We need the sliding block that holds one drive wheel of a mobile robot, 300 a year. Take the axle's axis as datum, with the block's centre plane 50 mm inboard of the wheel's.

The block rides on two upright 12 mm posts, 45 mm either side of the axle, in ball bushes 21 × 57, held in the block by retaining compound. The bushes' upper ends stand 66.5 above the axis at mid travel. Travel is 10 mm each way. Below, rubber rings 19 across stop the block, their tops 3.5 below the axis. A spring of 27 outside and 22.6 inside diameter sits round each bush, its seat 42.5 above the axis.

The axle is 16 mm, with a flat 6.5 above the axis. A clamp presses it up with four M6 screws on 22 × 29. The tyre starts 27 mm outboard of the block's centre plane.

Wheel load reaches 175 N and motor torque 12 N m. Indoor, damp, at times in hydrogen-peroxide mist.

Two bush seats must be parallel and square to the face that the axle's flat bears on, or the wheel binds on its posts. That calls for milling: 6061 bar in two set-ups, with the seats bored. Aluminium stands the mist.

The block is 40 × 120 × 36. Its underside lies on the flat and its top is the spring seat, which sets the 36. A width of 40 carries the 27 mm springs and leaves 7 mm to the tyre.

Each seat is 33 deep with a 3 mm floor, so the bush stands on metal and its end comes where the upper stop expects it. The floor's 14 mm hole clears the post and leaves a ring for the 19 mm rubber to meet. Walls beside the seats are 9.5 mm, and 4.5 at the ends.

The M6 threads are 16 deep in solid metal between the seats, because aluminium needs more thread than steel. A 0.5 chamfer leads each bush in.

The model, in OpenSCAD:

```openscad
// Wheel carrier. The origin is the middle of its underside, 6.5 above the axle's axis; x runs along the axle, z up.

$fn = 96;
eps = 0.01;

POST_Y = 45;
CARRIER_W = 40;
CARRIER_L = 120;
CARRIER_H = 36;
CARRIER_FLOOR = 3;
CARRIER_WAY = 14;
BUSH_D = 21;
CLAMP_HOLES = [22, 29];
PITCH = 1;  // M6

CARRIER_CORNER = 8;
CARRIER_THREAD = 16;
SEAT_CHAMFER = 0.5;

// The four corners of a hole pattern.
module grid(w, l) {
    for (i = [-1, 1], j = [-1, 1])
        translate([i * w / 2, j * l / 2, 0])
            children();
}

// A blind tapped hole from z = 0 down, with the tap drill's run-out and point.
module tapped(d, depth) {
    core = (d - PITCH) / 2;
    bottom = -depth - 3 * PITCH;
    rotate_extrude()
        polygon([
            [0, bottom - core / tan(59)],
            [core, bottom],
            [core, -depth],
            [d / 2, -depth],
            [d / 2, eps],
            [0, eps]
        ]);
}

// A bush seat with its chamfered mouth, and the way through the floor.
module seat() {
    rotate_extrude()
        polygon([
            [0, -eps],
            [CARRIER_WAY / 2, -eps],
            [CARRIER_WAY / 2, CARRIER_FLOOR],
            [BUSH_D / 2, CARRIER_FLOOR],
            [BUSH_D / 2, CARRIER_H - SEAT_CHAMFER],
            [BUSH_D / 2 + SEAT_CHAMFER + eps, CARRIER_H + eps],
            [0, CARRIER_H + eps]
        ]);
}

module carrier() {
    difference() {
        linear_extrude(CARRIER_H)
            offset(r = CARRIER_CORNER)
                square([CARRIER_W - 2 * CARRIER_CORNER, CARRIER_L - 2 * CARRIER_CORNER], center = true);

        // seats H7, with a floor for the bush to stand on
        for (y = [-POST_Y, POST_Y])
            translate([0, y, 0])
                seat();

        grid(CLAMP_HOLES[0], CLAMP_HOLES[1])
            rotate([180, 0, 0])
                tapped(6, CARRIER_THREAD);
    }
}

carrier();
```
